Design the driving gear of an exchangeable pair in the travel reducer of a small welding tractor. It sits on the outer end of a layshaft and drives a gear of 64 teeth, module 1, 20 degrees, 12 mm wide, whose axis is 43 mm away.

From a shoulder of 12 mm diameter with a 0.3 mm chamfer, the shaft's seat is 9.97 mm in diameter and 11.5 mm long. It has a 3 x 3 x 8 parallel key at its middle, and ends in an M4 thread for a screw with a 12 mm washer.

The pinion turns at up to 470 rpm in grease. It carries 0.9 N m at peak, and 3.7 N m if the motor's current limit is wrongly set to its full rated torque. Users pull it off to change the ratio. We need 30 a year.

The centre distance settles the teeth: 2 x 43 - 64 = 22. The pinion is 12 mm wide, like its mate and 0.5 mm longer than the seat, so the washer clamps the gear and not the shaft's end.

At 3.7 N m the teeth see 3.7 / 0.011 = 336 N, and bend with 336 / (12 x 1 x 0.33) = 85 MPa. Strength is no issue for C45; wear is, so it is hardened after hobbing and its bore ground afterwards.

The small blank leaves little metal over the key. I set the 1.4 mm deep keyway under a tooth, which leaves 3.2 mm from its corners to the tooth roots. The teeth are 0.08 mm thin for backlash, and both ends of the bore have a 0.3 mm lead-in, so that the pinion goes on easily either way round. They open the bore to 10.6 mm, and the shoulder is flat only up to 11.4 mm, so the pinion bears on a ring 0.4 mm wide. Lead-ins of 0.5 mm would leave a ring of 0.2 mm, and none at all if cut 0.2 mm too deep.

The part in CadQuery (millimetres):

```python
"""Change pinion."""

import math
import cadquery as cq

edge = 0.3  # lead-in of the bore; a larger one takes too much of the face that bears on the shaft's shoulder
keys = {3: (3, 1.8, 1.4), 4: (4, 2.5, 1.8), 6: (6, 3.5, 2.8), 8: (7, 4, 3.3)}  # DIN 6885 by width: height, depth in shaft, depth in hub
spur_module = 1
change_w = 12
backlash = 0.08
change_pinion_teeth = 22
change_bore, change_key = 10, 3
LEFT, RIGHT = -1, 1


def sin(angle):
    return math.sin(math.radians(angle))


def cos(angle):
    return math.cos(math.radians(angle))


def polar(radius, angle):
    return (radius * cos(angle), radius * sin(angle))


def seat(bore, length):
    """A through bore with a lead-in at both ends, as a solid to cut."""
    r = bore / 2
    return (
        cq.Workplane("XZ")
        .polyline([(0, 0), (r + edge, 0), (r, edge), (r, length - edge), (r + edge, length), (0, length)])
        .close()
        .revolve(360, (0, 0), (0, 1))
    )


def keyway(bore, key_w, length):
    return cq.Workplane("XY").box(bore / 2 + keys[key_w][2], key_w, length, centered=(False, True, False))


def involute(module, teeth, play):
    """Outline of a 20 degree involute gear, one tooth on +X."""
    r = module * teeth / 2
    pressure = math.radians(20)
    base, tip, root = r * math.cos(pressure), r + module, r - 1.25 * module
    low = max(root, base)

    def unroll(a):
        return math.tan(a) - a

    def half(at_r):
        return math.degrees(math.pi / 2 / teeth - play / 2 / r + unroll(pressure) - unroll(math.acos(min(base / at_r, 1))))

    def point(at_r, side, turn):
        return polar(at_r, turn + side * half(at_r))

    outline = cq.Workplane("XY").moveTo(*point(root, LEFT, 0))
    for k in range(teeth):
        turn = 360 * k / teeth
        if k > 0:
            outline = outline.lineTo(*point(root, LEFT, turn))
        if low > root:
            outline = outline.lineTo(*point(low, LEFT, turn))
        outline = (
            outline.threePointArc(point((low + tip) / 2, LEFT, turn), point(tip, LEFT, turn))
            .threePointArc(polar(tip, turn), point(tip, RIGHT, turn))
            .threePointArc(point((low + tip) / 2, RIGHT, turn), point(low, RIGHT, turn))
        )
        if low > root:
            outline = outline.lineTo(*point(root, RIGHT, turn))
    return outline.close()


def spur_gear(teeth, face_w, bore, key_w):
    return (
        involute(spur_module, teeth, backlash)
        .extrude(face_w)
        .cut(seat(bore, face_w))
        .cut(keyway(bore, key_w, face_w))
    )


result = spur_gear(change_pinion_teeth, change_w, change_bore, change_key)
```
